- Ties the tops of an easel's two uprights and steadies the mast that crosses in front of it.
- Depths are measured back from the uprights' front faces. The uprights are 48 deep and their inner faces 514 apart.
- Each has an upright mortise, 28.4 x 12.4 with round ends, 11 deep, centred 35.5 back. An M6 bolt through its centre reaches 28 past the inner face, into a barrel nut 10 across and 12 long that it should pass by 8.
- The mast is 57 wide and central, its back face 29 back. Two 4 x 40 screws enter it from behind at 19 each side of the middle, by 21 at most.
- Sliders on the mast pass in front. They reach 13 back and 60 each side.
- Nothing may stand behind the uprights.
- The mast pushes back with up to 55 N.
- Make 300 a year, for indoor use.

The sliders must pass in front and the uprights' backs are the limit behind, so the rail lies flush with the back, 22 thick and 30 high. Its front is then 26 back, 13 mm clear of the sliders.

The mast's back is at 29, so it drops into a housing 3 deep and 57.4 wide. That locates it sideways and leaves 19 mm of rail, which lets the 40 mm screws enter the mast by 21.

The screw holes are the weak place. The mast's 55 N gives 6.5 N m there, about 5 N/mm² with the countersinks taken off, which mahogany carries easily.

Stub tenons, 16 x 12 and 10 long, lie 1.5 mm in front of the rail's middle, in line with the mortises. The barrel nuts go in from behind, 20 mm inside each shoulder. The rail is sawn, its tenons and housing are routed, and a jig places the holes.

The part in FreeCAD (millimetres):

```python
"""Top rail, lying on its back: +z points to the easel's front, and z = 0 is 37 behind the uprights' front faces."""

import FreeCAD as App
import Part
from FreeCAD import Vector

SIDES = -1, 1
EASE = 3  # radius on the timber's edges
FIT = 0.4  # play in tenons and housings, before varnish
M6_CLEAR = 6.6
FRAME_BOLT_L = 60
BARREL_L = 12
BARREL_HOLE = 10.2
BARREL_TO_TIP = 8  # how far a bolt passes its nut's axis
TIP_ROOM = 5  # holes run on past the bolts
SCREW = (4, 40)
TENON_L = 10
TENON_T = 12
TENON_SHOULDER = 7
SPAN = 514  # between the uprights
RAIL_T = 22
FRAME_D = 48
UPRIGHT_W = 32
TOP_RAIL_H = 30
TOP_TENON_Z = EASE / 2  # toward the front, so that both shoulders bear alike on the upright's flat
MAST_W = 57
MAST_D, MAST_SCREW_X = 30, 19
MAST_PROUD = 1  # of the frame's face, so that the shelf clears the uprights
TOP_RAIL_Y = FRAME_D - RAIL_T / 2
MAST_BACK = MAST_D - MAST_PROUD


def rail_nut_x(bolt_l, grip):
    return SPAN / 2 + grip - bolt_l + BARREL_TO_TIP


TOP_NUT_X = rail_nut_x(FRAME_BOLT_L, UPRIGHT_W)


def centred_box(length, width, height, z=0):
    corner = Vector(-length / 2, -width / 2, z - height / 2)
    return Part.makeBox(length, width, height, corner)


def make_rail(width, nut_x, tenon_z):
    """A tenoned rail lying flat, with the barrel nuts' holes underneath."""
    tenons = centred_box(
        SPAN + 2 * TENON_L, width - 2 * TENON_SHOULDER, TENON_T, tenon_z
    )
    depth = SPAN / 2 + TENON_L - nut_x + BARREL_TO_TIP + TIP_ROOM
    rail = centred_box(SPAN, width, RAIL_T)
    long_edges = [e for e in rail.Edges if e.BoundBox.XLength > SPAN / 2]
    rail = rail.makeFillet(EASE, long_edges).fuse(tenons)
    for end in SIDES:
        bolt_hole = Part.makeCylinder(
            M6_CLEAR / 2,
            depth,
            Vector(end * (SPAN / 2 + TENON_L), 0, tenon_z),
            Vector(-end, 0, 0),
        )
        barrel_hole = Part.makeCylinder(
            BARREL_HOLE / 2,
            (RAIL_T + BARREL_L) / 2 + tenon_z,
            Vector(end * nut_x, 0, -RAIL_T / 2),
        )
        rail = rail.cut(bolt_hole).cut(barrel_hole)
    return rail


MAST_SEAT = TOP_RAIL_Y - MAST_BACK

mast_housing = centred_box(
    MAST_W + FIT, 2 * TOP_RAIL_H, RAIL_T, MAST_SEAT + RAIL_T / 2
)

top_rail = make_rail(TOP_RAIL_H, TOP_NUT_X, TOP_TENON_Z).cut(mast_housing)
for side in SIDES:
    mouth = Vector(side * MAST_SCREW_X, 0, -RAIL_T / 2)
    screw_hole = Part.makeCylinder((SCREW[0] + 0.5) / 2, RAIL_T, mouth)
    countersink = Part.makeCone(SCREW[0], 0, SCREW[0], mouth)
    top_rail = top_rail.cut(screw_hole).cut(countersink)

result = top_rail.removeSplitter()
Part.show(result)
```
